The shaft centres a drone's rotor and its motor bell in two small ball bearings. The rotor is screwed to the bell, which also holds the magnets.

Datum: motor seat z = 0, rotor toward +z.

- Bearings: 3 mm bore, at z = −1.8 to 1.2 and 8.7 to 11.7. Both rings are to sit without play. A 0.3 mm shim lies against each outer face.
- Bell: 3.02 mm bore from z = 12 to 20.5, with an M2 grub screw at z = 18.25.
- Rotor hub: 3.02 mm hole from z = 20.5 to 24.5, then a 1.5 mm clamp plate with a 3.2 mm hole. The shaft centres the hub.
- Thrust of up to 7.5 N, in either direction depending on where the motor is fitted. The shaft may not slip out.
- Nothing may reach down to z = −8, where a circuit board stands.
- 3,400 rpm at most, outdoors, damp. 1,200 pieces a year.

Since bell and rotor are joined directly, no drive torque reaches this shaft. It has to centre, to hold 7.5 N lengthwise, and to stand the bending when the drone pitches or rolls, for the spinning rotor resists being tilted.

The bearings set the diameter at 3 mm, ground 0 to 0.004 mm over size for a light press in the inner rings. 420 stainless suits this: it stands damp air, and it is hardened before grinding so that the seats and the flat keep their form.

The shaft runs from z = −4 to 27, 31 mm in all. The top end stands 1 mm out of the clamp plate, so it centres the hub over its full height. At the bottom, a groove 2.3 mm across takes a retaining clip just behind the first shim. The bell against the second shim holds the other way. The thrust puts only 7.5 N / 4.2 mm² = 1.8 MPa on the groove. Bending loads the shaft far more, just above the upper bearing. The rotor's moment of inertia is about 0.00018 kg m², and with two blades the bending moment peaks at twice its mean. At 3,400 rpm (356 rad/s) and a brisk roll of 2 rad/s, that is 2 × 0.00018 × 356 × 2 = 0.26 N m. On the 3 mm section, with its modulus of 2.65 mm³, it makes about 100 MPa, which reverses with every turn. So fatigue sets the limit: about 500 MPa for hardened 420, and half of that, 250 MPa, at the edge of the pressed inner ring.

A flat 0.3 mm deep and 4 mm long gives the grub screw a face to bear on. Both ends have 0.3 mm chamfers to start the bearings.

CAD program (FreeCAD, mm):

```python
"""Motor shaft."""

import FreeCAD as App
import Part
from FreeCAD import Vector

SHAFT_D, SHAFT_END, SHAFT_TIP = 3, -4, 27
SHAFT_FLAT = 1.2
SHAFT_FLAT_L = 4
CLIP_GROOVE = 2.3
CLIP_T = 0.6
SHIM_T = 0.3
TUBE_END = -1.8
BAR_Z = 16
BAR_TOP = 20.5
GRUB_Z = (BAR_Z + BAR_TOP) / 2
EDGE = 0.3  # lead-in chamfers


def half_section(points):
    """A turned piece's half section through (radius, z) points."""
    return Part.Face(Part.makePolygon([Vector(x, 0, z) for x, z in points + points[:1]]))


r, groove = SHAFT_D / 2, TUBE_END - SHIM_T
piece = half_section([
    (0, SHAFT_END), (r - EDGE, SHAFT_END), (r, SHAFT_END + EDGE), (r, groove - CLIP_T - 0.05), (CLIP_GROOVE / 2, groove - CLIP_T - 0.05),
    (CLIP_GROOVE / 2, groove), (r, groove), (r, SHAFT_TIP - EDGE), (r - EDGE, SHAFT_TIP), (0, SHAFT_TIP)
]).revolve(Vector(0, 0, 0), Vector(0, 0, 1), 360)
piece = piece.cut(Part.makeBox(2 * SHAFT_D, 2, SHAFT_FLAT_L,
                               Vector(-SHAFT_D, -SHAFT_FLAT - 2, GRUB_Z - SHAFT_FLAT_L / 2)))

result = piece
Part.show(result)
```
